The drone's canopy and lower shell meet in a level seam at the nose. We need the piece behind that seam: it stays in the lower shell, keeps spray out and takes two of the canopy's screws.

Datum: the craft's upright axis, at mid-seam. The nose's outer face lies at y −177.7, flat from x −62.2 to 62.2. There both shells turn back by 30°, with an 8 mm outer radius. Their walls are 1.5 thick ASA, leave a gap of 1.2, and lean inward by 3° above and below it. The screws, 2.9 x 9.5 tapping, enter square to the canopy's wall at x ±39.2, 4.4 above mid-seam.

An arm passes through each turned-back face, its axis 35 from the corner; the lip of its rubber seal reaches 24.8 to either side. The piece sees handling loads only, but the canopy comes off often. 300 a year.

The piece has to lap both walls, fill the gap and give two screws enough plastic to be driven again and again. ASA is the shells' own material, so it bonds to the lower one and ages like it. Injection moulding forms the rib and both bosses in one shot.

The strip follows the walls' inside, with 0.1 for glue, and laps 9 mm above and below mid-seam. It is 2 thick in the middle and thins to about 1.4 at its edges: the outside leans with the shells, and the inside has 1° of draft. A rib, 1 thick, fills the 1.2 gap out to the shells' face.

At each screw a boss makes the plastic 5.7 deep. The 2.3 pilot holes lean by 3° with the wall, so they are drilled in a jig afterwards; moulded, they would need side pins. The ends stop 26 from the arms' axes, 1.2 clear of the seals' lips.

CAD program (CadQuery, mm):

```python
"""Nose strip."""

from math import cos, radians, sin, tan
import cadquery as cq

ARM_STEP = 60
GLUE_GAP = 0.1
BODY_PLAN = [(62.2, 177.7), (122.8, 142.7), (162, 58), (185, 35)]  # one quarter
NOSE_Y, TAIL_Y = -BODY_PLAN[0][1], 199  # the nose is flat from arm to arm, the tail is pointed
BODY_CORNER = 8
BODY_DRAFT = 3
SHELL_WALL = 1.5
SEAM_GAP = 1.2
RIM_SCREW, RIM_SCREW_Z = 0.63, 5  # share of the nose's half width
STRIP_T, STRIP_RIB, STRIP_LAP, STRIP_END, STRIP_BOSS, STRIP_DRAFT = 2, 1, 9, 26, (6, 6), 1  # it ends STRIP_END beside an arm's axis
Z = cq.Vector(0, 0, 1)


def sind(angle):
    return sin(radians(angle))


def cosd(angle):
    return cos(radians(angle))


def tand(angle):
    return tan(radians(angle))


def shifted(points, by):
    """The corners of an outline whose sides have moved to their left."""
    out = []
    for before, at, after in zip(points[-1:] + points[:-1], points, points[1:] + points[:1]):
        a, b = (Z.cross(cq.Vector(*q) - cq.Vector(*p)).normalized() for p, q in ((before, at), (at, after)))
        corner = cq.Vector(*at) + (a + b) * (by / (1 + a.dot(b)))
        out.append((corner.x, corner.y))
    return out


def body_plan():
    half = [(x, -y) for x, y in BODY_PLAN] + BODY_PLAN[::-1]
    return half + [(0, TAIL_Y)] + [(-x, -y) for x, y in half]


def body_ring(z, inset):
    points = [cq.Vector(x, y, z) for x, y in shifted(body_plan(), inset)]
    outline = cq.Wire.makePolygon(points, close=True)
    return outline.fillet2D(BODY_CORNER, outline.Vertices())


def body_loft(rings):
    return cq.Workplane("XY").newObject(rings).toPending().loft(ruled=True)


STRIP_FACE = SHELL_WALL + GLUE_GAP
heights = (-STRIP_LAP, 0, STRIP_LAP)
screws = [-RIM_SCREW * BODY_PLAN[0][0], RIM_SCREW * BODY_PLAN[0][0]]

# Bonded into the lower shell from arm to arm, it laps the seam and takes the canopy's screws. Its rib fills the seam
outside = body_loft([body_ring(z, STRIP_FACE + abs(z) * tand(BODY_DRAFT)) for z in heights])
inside = body_loft([body_ring(z, STRIP_FACE + STRIP_T - abs(z) * tand(STRIP_DRAFT)) for z in heights])
rib = cq.Workplane("XY").newObject([body_ring(0, 0)]).toPending().extrude(STRIP_RIB / 2, both=True)

apex = STRIP_END / sind(ARM_STEP / 2)
sector = (
    cq.Workplane("XY")
    .polyline([
        (apex * cosd(ARM_STEP / 2), apex * sind(ARM_STEP / 2)),
        (300, STRIP_END),
        (300 * cosd(ARM_STEP) + STRIP_END * sind(ARM_STEP), 300 * sind(ARM_STEP) - STRIP_END * cosd(ARM_STEP)),
    ])
    .close()
    .extrude(STRIP_LAP + 1, both=True)
    .rotate((0, 0, 0), (0, 0, 1), 4 * ARM_STEP)
)

boss_depth = STRIP_BOSS[0] - 1
boss_y = NOSE_Y + STRIP_FACE + STRIP_BOSS[0] - boss_depth / 2
bosses = (
    cq.Workplane("XY")
    .pushPoints([(x, boss_y) for x in screws])
    .rect(STRIP_BOSS[1], boss_depth)
    .extrude(STRIP_LAP - 1, both=True, taper=STRIP_DRAFT)
)

# the screws stand square to the drafted side
screw_plane = cq.Plane(
    origin=(0, NOSE_Y + RIM_SCREW_Z * tand(BODY_DRAFT), RIM_SCREW_Z - SEAM_GAP / 2),
    xDir=(1, 0, 0),
    normal=(0, -cosd(BODY_DRAFT), sind(BODY_DRAFT)),
)
bores = (
    cq.Workplane(screw_plane)
    .workplane(offset=0.1 - STRIP_FACE)
    .pushPoints([(x, 0) for x in screws])
    .circle(2.3 / 2)
    .extrude(-(STRIP_BOSS[0] + 0.3))
)

result = outside.union(rib).cut(inside).intersect(sector).union(bosses).cut(bores)
```
